- First pinion of a servo's gear train, fixed on the motor's shaft for life.
- Datum: the shaft's axis. z = 0 lies 0.4 mm above the motor's nose.
- Shaft: 1.5 mm, ending at z = 1.8, with eight fine knurl ribs, 1.6 mm over their tips, from z = 0.2 to 1.5.
- It drives a plastic wheel of 53 teeth, module 0.3, 15.96 mm across, at 9.15 mm centres. The wheel's face lies at z = 0.3 to 1.2. Reduction 5.89:1.
- A fixed roof is at z = 2.1.
- 2.4 mN m at stall, about 12,400 rpm, both directions, greased.
- Fitting force: 200 N at most, with the shaft's tail supported.
- 50,000 a year, -20 to 60 °C.

The ratio needs 9 teeth of module 0.3 round a 1.5 mm shaft. That leaves only 0.3 mm between the bore and the tooth roots, and the knurl must bite into it. Plastic that thin would creep and let go, so the pinion is brass. The load itself is small: 2.4 / 1.35 = 1.8 N on a tooth.

The bore is 1.5 mm, so only the eight ribs cut in, each 0.05 mm deep. That keeps the fitting force down and the thin hub whole. A 1.7 mm mouth at the lower end centres the pinion on the ribs before they bite.

The face is 1.8 mm long. It ends flush with the shaft, covers the whole knurl and overlaps the wheel's 0.9 mm face on both sides.

C360 cuts cleanly. The blank is turned, drilled and parted off in one holding, then hobbed on its own bore, so that the teeth run true to the shaft. Tumbling takes off the burrs.

The model, in CadQuery:

```python
"""Motor pinion."""

from math import acos, cos, degrees, pi, radians, sin, tan
import cadquery as cq

PRESSURE_ANGLE = 20
IDLER_CENTRES, OUTPUT_CENTRES = 9.15, 11.25  # each within 0.03
STAGES = [  # module, teeth of pinion and wheel, centres, the pinion's profile shift and the wheel's addendum in modules, backlash
    (0.3, 9, 53, IDLER_CENTRES, 0.35, 0.1, 0.07),  # at stall: 1.6 N on a tooth, 13 MPa in the pinion's root and 20 in the wheel's
    (0.35, 9, 44, IDLER_CENTRES, 0.3, 0.2, 0.07),  # 8 N, 24 and 38 MPa
    (0.5, 8, 28, IDLER_CENTRES, 0.3, 0.9, 0.05),  # 28 N, 34 and 37 MPa
    (0.6, 10, 27, OUTPUT_CENTRES, 0.45, 0.8, 0.07),  # 60 N, 40 MPa, and 57 in the glass-filled output wheel
]
TIP_ROOM = 0.12
PINION_FACE = 1.8
PINION_BORE = 1.5
PINION_MOUTH = 1.7


def polar(radius, angle):
    return radius * cos(radians(angle)), radius * sin(radians(angle))


def involute(angle):
    return tan(angle) - angle


def gear_outline(module, teeth, thickness, tip_r, root_r, tooth_at):
    """Involute teeth with round roots; one tooth points along the angle tooth_at."""
    pitch_r = module * teeth / 2
    base_r = pitch_r * cos(radians(PRESSURE_ANGLE))
    foot_r = max(base_r, root_r + 0.4 * module)
    half = lambda r: degrees(thickness / 2 / pitch_r + involute(radians(PRESSURE_ANGLE)) - involute(acos(min(base_r / r, 1))))
    radii = [foot_r + (tip_r - foot_r) * share for share in (0, 0.15, 0.4, 0.7, 1)]
    step = 360 / teeth
    outline = cq.Workplane("XY").moveTo(*polar(foot_r, tooth_at - half(foot_r)))
    for middle in (tooth_at + k * step for k in range(teeth)):
        rising = [polar(r, middle - half(r)) for r in radii]
        falling = [polar(r, middle + half(r)) for r in reversed(radii)]
        outline = (
            outline.spline(rising[1:], includeCurrent=True)
            .lineTo(*falling[0])
            .spline(falling[1:], includeCurrent=True)
            .threePointArc(polar(root_r, middle + step / 2), polar(foot_r, middle + step - half(foot_r)))
        )
    return outline.close()


def tip_radius(stage, wheel=True):
    module, pinion_teeth, wheel_teeth, _, shift, addendum, _ = STAGES[stage]
    return module * (wheel_teeth / 2 + addendum if wheel else pinion_teeth / 2 + 1 + shift)


def pinion_thickness(stage):
    module, _, _, _, shift, _, _ = STAGES[stage]
    return module * (pi / 2 + 2 * shift * tan(radians(PRESSURE_ANGLE)))


def pinion_outline(stage, toward, tip_room=TIP_ROOM):
    """The stage's pinion, with a tooth toward its wheel."""
    module, teeth, _, centres, *_ = STAGES[stage]
    return gear_outline(module, teeth, pinion_thickness(stage), tip_radius(stage, wheel=False), centres - tip_radius(stage) - tip_room, toward)


pinion = (
    pinion_outline(0, 90)
    .extrude(PINION_FACE)
    .faces("<Z")
    .workplane(origin=(0, 0, 0))
    .cskHole(PINION_BORE, PINION_MOUTH, 90)
)

result = pinion
```
